This gear sits on the motor that turns a robot's waist and drives a large ring gear.

All distances run along the motor shaft from the motor's mounting face:
- Shaft: 24 mm diameter, 50 mm long. Its key is 8 mm wide, stands 3 mm above the shaft and reaches from 8 to 42 mm.
- Ring gear, with external teeth: module 2, 86 teeth, 20° pressure angle, from 37 to 51 mm, its axis 110 mm from the shaft's.
- Housing: a 58 mm bore, open toward the ring gear, with its floor at 55 mm. The motor goes in with the gear already on it. The motor's pilot ends at 5 mm.

Torque is 12 N m continuous and 36 N m at peak, in both directions, at up to 5,000 rpm, in grease. The gear must not creep along the shaft. The maker needs 100 a year.

A centre distance of 110 mm at module 2 leaves 24 teeth for the pinion. I make them 16 mm wide, so they overlap the ring gear by 1 mm at each end and a small error in height costs no contact.

Peak torque puts 36 / 0.024 = 1,500 N on a tooth, about 160 MPa at its root. That is easy for 42CrMo4; the teeth are hardened for wear. The blank is turned, the teeth are hobbed, and the bore is ground after hardening.

The key carries the torque. A screw in the shaft's end would be the usual way to hold the gear, but only 5 mm remain there before the housing's floor. So the gear has a hub, 40 mm in total length, with an M4 set screw at 90° to the keyway. The hub is 40 mm across, less than the teeth's 43 mm root circle, so the hob runs out freely, and 4.7 mm of steel remains over the keyway.

CAD program (CadQuery, mm):

```python
"""J1 pinion. Its toothed end is z = 0 and lies 52 mm from the motor's mounting face; z runs back toward the motor."""

import math
import cadquery as cq

KEY = {12: (4, 1.5), 14: (5, 2), 24: (8, 3)}  # DIN 6885 by shaft: width, height over the shaft
LEAD_IN = 0.5
KEY_PLAY = 0.3

module, teeth, width, thin = 2, 24, 16, 0.04
SET_SCREW = 4
bore, hub, length = 24, 40, 40


def polar(radius, angle):
    return radius * math.cos(math.radians(angle)), radius * math.sin(math.radians(angle))


def tooth_flank(module, teeth, thin):
    """Radius and half angle of an involute tooth (20 degrees), from root to tip."""
    pitch = module * teeth / 2
    base, root, tip = pitch * math.cos(math.radians(20)), pitch - 1.25 * module, pitch + module

    def involute(r):
        angle = math.acos(min(base / r, 1))
        return math.tan(angle) - angle

    half = (math.pi * module / 2 - thin) / (2 * pitch) + involute(pitch)
    return [(r, math.degrees(half - involute(r))) for r in (root, base, (base + tip) / 2, tip)]


def toothed(start, end):
    """A spur gear between two levels, a tooth on +x."""
    flank, step = tooth_flank(module, teeth, thin), 360 / teeth
    outline = cq.Workplane("XY", origin=(0, 0, start))
    for i in range(teeth):
        root, base, middle, tip = [polar(r, step * i - a) for r, a in flank]
        outline = outline.lineTo(*root) if i else outline.moveTo(*root)
        outline = outline.lineTo(*base).threePointArc(middle, tip)
        root, base, middle, tip = [polar(r, step * i + a) for r, a in flank]
        outline = outline.lineTo(*tip).threePointArc(middle, base).lineTo(*root)
    return outline.close().extrude(end - start)


key_width, key_height = KEY[bore]
tip_r, hub_r, bore_r = module * (teeth + 2) / 2, hub / 2, bore / 2
collar_r, collar_lead_in = bore_r + key_height, 0.4

# Half section (r, z) of the turned piece; outer corners get a lead-in
section = [
    (bore_r + LEAD_IN, 0),
    (tip_r - LEAD_IN, 0),
    (tip_r + 0.02, LEAD_IN),
    (tip_r + 0.02, width - LEAD_IN),
    (tip_r - LEAD_IN, width),
    (hub_r, width),
    (hub_r, length - 1 - LEAD_IN),
    (hub_r - LEAD_IN, length - 1),
    (collar_r, length - 1),
    (collar_r, length - collar_lead_in),
    (collar_r - collar_lead_in, length),
    (bore_r + LEAD_IN, length),
    (bore_r, length - LEAD_IN),
    (bore_r, LEAD_IN),
]
turned = cq.Workplane("XZ").polyline(section).close().revolve(360, (0, 0, 0), (0, 1, 0))

keyway = cq.Workplane("XY").box(bore_r + key_height + KEY_PLAY, key_width, length, centered=(False, True, False))

# A set screw across the hub, on the -y side
set_screw = cq.Workplane("XZ", origin=(0, 0, length - 6.5)).circle(SET_SCREW / 2).extrude(hub)

result = toothed(-1, length + 1).intersect(turned).cut(keyway).cut(set_screw)
```
